On a toy car, a child turns this lever by a quarter to hold a detector's push button in, or to let it out. Take the top of its post, on the turning axis, as datum.

The post has a 4.8 mm bore, 11.8 mm deep, and below that a 6.7 mm bore open to the underside. Round the top is a pocket 2 mm deep and 3.45 mm in radius, spanning 117°: seen from above, it runs anticlockwise from 50° before the direction of the button to 67° past it. A sprung tongue in it, on the button's side and 2.85 mm from the axis, should click as the lever passes.

The button is 6 mm wide and spans heights from 3 to 11 mm. Its face must sit 4.7 mm from the axis when on and be free to come out to 2.7 mm when off. It pushes back with about 2 N. The detector's wall stands 5 mm from the axis and slides up past the lever. We build 50,000 a year, for indoor use.

Two flats a quarter turn apart do the work, at 4.7 and 2.7 mm from the axis. An 8.2 mm barrel set 0.7 mm off centre toward the button holds both and reaches 4.8 mm at most, so it clears the wall as it turns. The low flat ends at 11.4 mm, just above the button, in a sloping ramp.

The 4.6 mm stem is 12 mm long, 0.2 mm more than its bore. A washer-head screw of 2.3 x 6 mm from below therefore seats on the stem, its 6 mm collar keeps the lever in the post, and the lever still turns. A lug of 27° in the 117° pocket stops the swing at 90° and clicks past the tongue.

It is moulded in ABS, parting at the underside of the finger tab and, over the low flat, at the top of its ramp. The barrel is cored from above, at 4.8 mm near the top and 3.4 mm lower down. The wide core carried down would leave only about 0.36 mm behind the low flat; the narrow one leaves about 1 mm.

The model, in CadQuery:

```python
"""Switch lever. Its barrel stands off the stem's axis, toward the button. Its lug ends the swing, and clicks past the post's tongue."""

from math import cos, radians, sin, tan
import cadquery as cq

DRAFT = 0.6
WALL = 1.4
PILOT = 1.8
LEVER_D, LEVER_H, LEVER_BORE, LEVER_CORE = 8.2, 16.8, 4.8, 3.4
ECCENTRIC = 0.7
CAM_FLAT, CAM_RELIEF, RELIEF_TOP = 4.7, 2.7, 11.4  # from the axis to the flats for on and for off
STEM_D = 4.6
STEM_L = 12
LUG_R, LUG_H, LUG_ANGLES = 3.3, 1.8, (130, 157)
TAB_REACH, TAB_W, TAB_Z, TAB_H = 8.2, 3.4, 7, (6, 2.6)


def boss(d, start, end, x=0):
    """Extrudes a circle from the height start to the height end, narrowing by the draft."""
    base = cq.Plane(origin=(x, 0, start), xDir=(1, 0, 0), normal=(0, 0, end - start))
    return cq.Workplane(base).circle(d / 2).extrude(abs(end - start), taper=DRAFT)


def sector(r, start, end):
    first, middle, last = [
        (r * cos(radians(a)), r * sin(radians(a))) for a in (start, (start + end) / 2, end)
    ]
    return cq.Workplane("XY").lineTo(*first).threePointArc(middle, last).close()


def cam_relief():
    """The flat that lets the button out; a ramp leads from it to the round top of the barrel."""
    slope, outside = tan(radians(DRAFT)), LEVER_D / 2 + 0.1
    return (
        cq.Workplane("YZ", origin=(-ECCENTRIC - 3.4, 0, 0))
        .polyline([
            (CAM_RELIEF - RELIEF_TOP * slope, 0),
            (CAM_RELIEF, RELIEF_TOP),
            (outside, RELIEF_TOP + outside - CAM_RELIEF),
            (outside, 0),
        ])
        .close()
        .extrude(2 * 3.4)
    )


tab = (
    cq.Workplane("XZ", origin=(0, TAB_W, 0))
    .polyline([
        (2, TAB_Z),
        (TAB_REACH, TAB_Z),
        (TAB_REACH - 0.1, TAB_Z + TAB_H[1]),
        (2, TAB_Z + TAB_H[0] + 0.6),
    ])
    .close()
    .extrude(2 * TAB_W)
    .pushPoints([
        (x, TAB_Z + TAB_H[1] + (TAB_H[0] + 0.6 - TAB_H[1]) * (TAB_REACH - 0.1 - x) / (TAB_REACH - 2.1) - 0.22)
        for x in (4.2, 5.2, 6.2, 7.2)
    ])
    .circle(0.32)  # finger ridges
    .extrude(2 * TAB_W)
)
handle = (
    cq.Workplane("XY", origin=(TAB_REACH / 2, 0, TAB_Z))
    .placeSketch(cq.Sketch().rect(TAB_REACH, TAB_W).vertices().fillet(0.7))
    .extrude(LEVER_H - TAB_Z, taper=DRAFT)
    .intersect(tab)
)
lug = sector(LUG_R, *LUG_ANGLES).extrude(LUG_H, taper=DRAFT).mirror("XY")

lever = (
    boss(LEVER_D, TAB_Z, LEVER_H, -ECCENTRIC)
    .union(boss(LEVER_D, TAB_Z, 0, -ECCENTRIC))
    .faces(">Z")
    .edges()
    .fillet(0.4)
    .cut(cq.Workplane("XY").box(1, 4, LEVER_H, centered=(False, True, False)).translate((-CAM_FLAT - 1, 0, 0)))
    .cut(cam_relief())
    .union(handle)
    .union(boss(STEM_D, 0, -STEM_L))
    .union(lug)
    .cut(boss(LEVER_BORE, LEVER_H, RELIEF_TOP + 2, -ECCENTRIC))
    .cut(boss(LEVER_CORE, RELIEF_TOP + 2, WALL, -ECCENTRIC))
    .cut(boss(PILOT + 0.05, -STEM_L, WALL))
)

result = lever
```
